- Eight robot cables, 5.5 mm at most, form a loose bundle of 16.6 mm that rolls round an elbow joint. This piece guides the lower leg of their loop inside a cast arm.
- Datum: the joint's axis, and a flat land in the arm, z = 0, with the elbow toward +z.
- Lower leg: radius 87, z = −67. Upper leg: radius 91, z = 27.5. The joint turns 313°, and the loop's bend follows at half that. It leaves the lower leg at 215.5° at one end of the travel, and at 372° at the other.
- The arm has a slot from radius 71 to 103.5, from 205° to 408° between the centres of its round ends, which reach 16.25 mm further. Its hollow ends at z = −83.
- Land inside the slot: three M4 threads on radius 67, at 217°, 306° and 35°. A reducer of radius 62.5 turns inside it.
- A ring on the elbow passes at z = 4.
- The cables run dry and must touch no casting.
- Yearly need: 120.

The cables need a smooth, deep, curved channel that also leans inward, from radius 91 at the mouth to 87 at the floor. No cutter makes that easily, and printing in PA12 does. Tumbling then smooths it, because the cables roll on it dry.

The channel spans 203°. The bend travels half of 313°, about 157°, and itself reaches 31° ahead, with 5° more for half the bundle: 193° in all. The 10° to spare lie at the 205° end. At the other the bundle just comes level with the channel's end, at 408°, and stays some 15 mm short of the slot's round end. It is 19 mm wide for a bundle of 16.6, and its floor lies at z = −75.5, just under the lower leg. The lower corners are bevelled. Walls of 1.5 mm are enough, since they only guide.

The piece hangs in the slot by a 3 mm flange on the land. The flange starts at radius 63.5, 1 mm clear of the reducer, and its top stays 1 mm under the elbow's ring. Three M4 screws hold it.

CAD program (FreeCAD, mm):

```python
"""Harness trough. It hangs by its flange in the lower arm's slot, and lines it down to the loop's lower leg.
The origin lies on the elbow joint's axis, and only its height is that of the arm's own: the land, z = 0 in the brief, lies at z = -109 here."""

import math
import FreeCAD as App
import Part
from FreeCAD import Vector


def circle_of(pcd, count, start=0):
    """Centres of a bolt circle."""
    turns = [math.radians(start + 360 * k / count) for k in range(count)]
    return [(pcd / 2 * math.cos(t), pcd / 2 * math.sin(t)) for t in turns]


CLEAR = {3: 3.4, 4: 4.5, 5: 5.5, 6: 6.6, 8: 9, 10: 11, 12: 13.5, 16: 18}
RV3_NOSE_D = 125
RV3_OUT = 42
HARNESS_D = 16.6
LOOP_R = (91, 87)
LOOP_LEGS = (-81.5, -176)
TROUGH_ARC = (205, 408)
GUIDE_W = 19
GUIDE_WALL = 1.5
GUIDE_T = 3
TROUGH_BOLTS = [circle_of(134, 1, TROUGH_ARC[0] + angle)[0] for angle in (12, 101, 190)]
ELBOW_SEAT = -70

ELBOW_HUB_SEAT = ELBOW_SEAT - RV3_OUT
TROUGH_SEAT = ELBOW_HUB_SEAT + 3

top, floor, half = TROUGH_SEAT + GUIDE_T, LOOP_LEGS[1] - HARNESS_D / 2 - 0.2, GUIDE_W / 2


def channel(more):
    side = [(half + more, floor + 6 - 0.4 * more), (half - 6 + 0.4 * more, floor - more)]
    return [(LOOP_R[0] - half - more, top), *((LOOP_R[1] - r, z) for r, z in side), *((LOOP_R[1] + r, z) for r, z in side[::-1]), (LOOP_R[0] + half + more, top)]


outer, inner = channel(GUIDE_WALL), channel(0)

# The flange's underside ends where it meets the channel's sloping outer wall
(r0, z0), (r1, z1) = outer[:2]
root = r0 + (r1 - r0) * (z0 - TROUGH_SEAT) / (z0 - z1)
flange_r = RV3_NOSE_D / 2 + 1

profile = [(flange_r, TROUGH_SEAT), (root, TROUGH_SEAT), *outer[1:], *inner[::-1], (flange_r, top)]
points = [Vector(r, 0, z) for r, z in profile]
section = Part.Face(Part.makePolygon(points + points[:1]))
section.rotate(Vector(0, 0, 0), Vector(0, 0, 1), TROUGH_ARC[0])
trough = section.revolve(Vector(0, 0, 0), Vector(0, 0, 1), TROUGH_ARC[1] - TROUGH_ARC[0])

for x, y in TROUGH_BOLTS:
    trough = trough.cut(Part.makeCylinder(CLEAR[4] / 2, GUIDE_T, Vector(x, y, TROUGH_SEAT)))

result = trough
Part.show(result)
```
